Inside each rubber seal of a cam follower sits a stiffening ring, which keeps the seal round and square in the turning outer ring.

What surrounds it, with heights from the recess floor on which it lies:
- The recess is entered through a 33.6 mm mouth.
- A fixed steel rim, 30.7 mm across, passes through the middle and must not be touched.
- The rubber is bonded to it. The seal's rim is squeezed inwards by a 34.3 mm groove at 0.6 to 0.9 mm height, and this ring must back it.
- The seal's lip flexes at 1.9 to 2.2 mm height and needs free rubber below it.

It works in grease, from -20 to +120 °C. Production needs 40,000 a year.

The section is an L: a flat flange on the recess floor keeps the seal square, and an upright collar backs the squeezed rim. DC01 strip, 0.4 mm thick, draws easily. At 40,000 a year, one progressive die pierces it, draws up the collar and blanks it. Phosphating prepares the surface for the rubber's bond.

The flange is 33 mm across and passes the mouth with 0.3 mm a side. The 31.2 mm bore clears the fixed rim by about 0.25 mm a side.

The collar is 1.1 mm high, so it stands behind the whole squeezed band and ends 0.8 mm below the lip's working edge. It is ironed to 0.2 mm, half the strip, which leaves more radial room for rubber between collar and groove. The bend has a 0.4 mm outer and a 0.2 mm inner radius.

CAD program (OpenSCAD, mm):

```openscad
// Seal case.

$fn = 360;

CASE_D = 33;
CASE_BORE = 31.2;
CASE_H = 1.1;
CASE_T = 0.4;
CASE_R = 0.2;
COLLAR_R = (CASE_BORE + CASE_T) / 2;  // the collar is ironed to half the strip

ARC_STEPS = 24;

// Points of an arc about the (radius, height) centre c, from angle a to angle b.
function arc(c, r, a, b) =
    [for (i = [0:ARC_STEPS]) let (t = a + (b - a) * i / ARC_STEPS) c + r * [cos(t), sin(t)]];

module section() {
    polygon(concat(
        arc([CASE_BORE / 2 + CASE_T, CASE_T], CASE_T, 180, 270),
        [[CASE_D / 2, 0], [CASE_D / 2, CASE_T]],
        arc([COLLAR_R + CASE_R, CASE_T + CASE_R], CASE_R, 270, 180),
        [[COLLAR_R, CASE_H], [CASE_BORE / 2, CASE_H]]
    ));
}

module case() {
    rotate_extrude() section();
}

case();
```
